Background: a shielded jack must earth the plug's metal sides and one hinged metal cover to its cast body. Design the part that makes those contacts. Sizes in mm from the centre of the plug face, up being the plug's latch side.

- The plug's sides stand 5.84 from the middle, from the face to 8.5 deep.
- The body has a groove in each side, 2.2 wide, 1.8 above centre, starting 1.6 behind the face, with its floor 6.45 from the middle.
- The right-hand cover, as seen from behind, has its inner face 7.5 from the middle when shut, about 20 behind. The way there is a channel 0.9 below centre, with room for a strip 2.2 wide, 6.2 to 6.5 from the middle as far as 17 behind. It opens into the groove from 9.4 behind.
- It goes in from the rear; two plastic posts then end 11.45 behind the face, 5.3 either side and 1.8 above centre.
- Live springs lie 12.4 behind the face and slope forward below centre; keep 0.5 away.
- 750 matings, 20 cover closings.

Three sprung contacts from one piece suit thin strip: full-hard 301 stainless, 0.15 thick, from a progressive die. Inside bend radii are 0.6, four times the thickness.

A bridge crosses the socket 11.3 behind the face. That is behind the plug and just ahead of the posts, which keep the clip in, and about 0.8 from the nearest live spring.

From its ends two leaves, 2.0 wide, run forward in the grooves. Each bows inward to a crest whose inner face is 5.59 from the middle, 4.8 behind the face, and returns to the groove's floor at its tip. The plug pushes the crest out by about 0.25, which presses the leaf on plug and body together.

A finger branches off the right-hand leg, steps down to the channel and runs rearward. Past 17.2 it leans out to a crest 8.0 from the middle, so the shut cover bends it by about 0.5.

The model, in CadQuery:

```python
"""Shield clip. A bridge with two leaves, whose tips press on the body and whose crests on the plug's shield, and a finger that earths the right-hand cover.

x runs to the right as seen from behind, y rearward from the plug face, and z down from the leaves' middle, which is 1.8 above centre."""

import cadquery as cq

GROOVE_X = 6.45
CLIP_T, CLIP_W, CLIP_R, CLIP_Y, BRIDGE_Z = 0.15, 2, 0.6, 1.8, 11.3
CLIP_LEG_X, CLIP_KNEE_Z, CLIP_CREST_X, CLIP_CREST_Z, CLIP_TIP = 6.35, 9.4, 5.65, 4.8, 1.9  # a plug bends each leaf by 0.25
FINGER_Y, FINGER_Z, FINGER_KNEE_Z, FINGER_CREST, FINGER_TIP = -0.9, 9.6, 17.2, (8, 20.4), (7.6, 21.2)  # the shut cover bends it by 0.5


def mirrored(half):
    """A whole path from one half."""
    return [*half, *[(-x, *rest) for x, *rest in reversed(half)]]


def bent_strip(path, thickness, width, radius):
    """A strip whose middle follows the corners of path, with bends of that inside radius."""
    points = [cq.Vector(*p, 0) for p in path]
    middle = cq.Wire.makePolygon(points).fillet(radius + thickness / 2)
    start = cq.Plane(origin=points[0], xDir=(0, 0, 1), normal=points[1] - points[0])
    return cq.Workplane(start).rect(width, thickness).sweep(middle)


CLIP_PATH = mirrored([(CLIP_T / 2 - GROOVE_X - 0.02, CLIP_TIP), (-CLIP_CREST_X, CLIP_CREST_Z), (-CLIP_LEG_X, CLIP_KNEE_Z), (-CLIP_LEG_X, BRIDGE_Z)])
FINGER_PATH = [(CLIP_LEG_X, FINGER_Z), (CLIP_LEG_X, FINGER_KNEE_Z), FINGER_CREST, FINGER_TIP]
FINGER_OFF, FINGER_ROOT = CLIP_Y - FINGER_Y, 1

clip = bent_strip(CLIP_PATH, CLIP_T, CLIP_W, CLIP_R)
finger = bent_strip(FINGER_PATH, CLIP_T, CLIP_W, CLIP_R).translate((0, 0, FINGER_OFF))
root = cq.Workplane("XY", origin=(*FINGER_PATH[0], 0)).box(CLIP_T, FINGER_ROOT, FINGER_OFF, centered=(True, False, False))

result = clip.union(root).union(finger)
```
